- Purpose: the body of a robot vacuum's brush roller, 40 mm across over its strips.
- Six strips, each 146 mm long, stand round it at 60°: three rubber wipers and three bristle strips in turn.
- Every strip has a dovetail foot, 3.7 mm wide at the bottom and 2.1 mm at the neck. It reaches from 8.25 to 12.5 mm from the axis.
- An end piece closes each end with a flange and a hexagonal plug, 12.92 mm across flats and 8 mm long. The flanges stand 146 mm apart.
- Torque up to 0.18 N m, through one plug; 1,200 rpm.
- The strips go in lengthwise, before the end pieces.
- Dust, hair and some damp; 60,000 a year.

Everything that this core must hold has the same section along its whole length, so it is an extruded ABS profile, cut to 146 mm. Moulding would need draft: 0.6° over 146 mm moves a wall by 1.5 mm, and the slots' mouths are only 2.2 mm wide.

The hole is a hexagon, 13.2 mm across flats. It drives the core by its shape and leaves a thin gap for cement round the plugs. A hole of 13 mm would be too tight for an extrusion: at ±0.15 mm it could come out at 12.85 mm, 0.07 mm smaller than the plug. With 13.2 mm at least 0.06 mm stays free on each side. It can also be 0.2 mm, so the cement is a thickened one that fills such a gap. The wall round the hole is 1.6 mm thick.

Six ribs stand on the flats, each with a dovetail slot 0.05 mm clear of the strip's foot on every side. That is only 0.1 mm across the width, which an extrusion from an untrimmed die can use up, so that a strip would jam. Much wider slots are no cure: with 0.1 mm on each side the strips could already ride outward by 0.5 mm. So the die is trimmed until both kinds of strip slide through, and in every run the mouths are gauged; profile outside 2.2 to 2.3 mm is scrapped. The slots' cheeks are 1.5 mm thick, close to the main wall, so the profile cools evenly. At full torque a single strip would feel 0.18 N m / 20 mm = 9 N at its tip, spread along the slot.

The model, in FreeCAD:

```python
"""Roller core."""

import math
import FreeCAD as App
import Part
from FreeCAD import Vector

WALL = 2
ROLLER_Y = (-73, 77)
CORE_HEX = 13.2  # the hole; at an extrusion's -0.15 it still leaves room for cement round the plugs of 12.92
CORE_WALL = 1.6
CORE_R = 12.5


def polar(r, angle, about=(0, 0)):
    return about[0] + r * math.cos(math.radians(angle)), about[1] + r * math.sin(math.radians(angle))


def outline(*points):
    """A closed outline through points."""
    corners = [Vector(x, y, 0) for x, y in points]
    return Part.Face(Part.makePolygon(corners + corners[:1]))


ROLLER_L = ROLLER_Y[1] - ROLLER_Y[0]


def dovetail():
    """Corners of the slot for a strip's foot, along +x."""
    # the die is trimmed to the strips, with the mouth between 2.2 and 2.3
    foot = CORE_HEX / 2 + CORE_WALL
    return [(CORE_R, -1.1), (foot, -1.9), (foot, 1.9), (CORE_R, 1.1)]


def core_section():
    foot = CORE_HEX / 2 + CORE_WALL
    rib = [(foot, -3.4), (CORE_R, -2.6), *dovetail(), (CORE_R, 2.6), (foot, 3.4), (foot, foot * math.tan(math.radians(30)))]
    spun = lambda p, a: polar(p[1], a + 90, polar(p[0], a))
    return [spun(p, 60 * k) for k in range(6) for p in rib], [polar(CORE_HEX / math.sqrt(3), 30 + 60 * k) for k in range(6)]


def make_roller_core():
    section, hole = core_section()
    length = Vector(0, 0, ROLLER_L - 2 * WALL)
    return outline(*section).extrude(length).cut(outline(*hole).extrude(length))


result = make_roller_core()
Part.show(result)
```
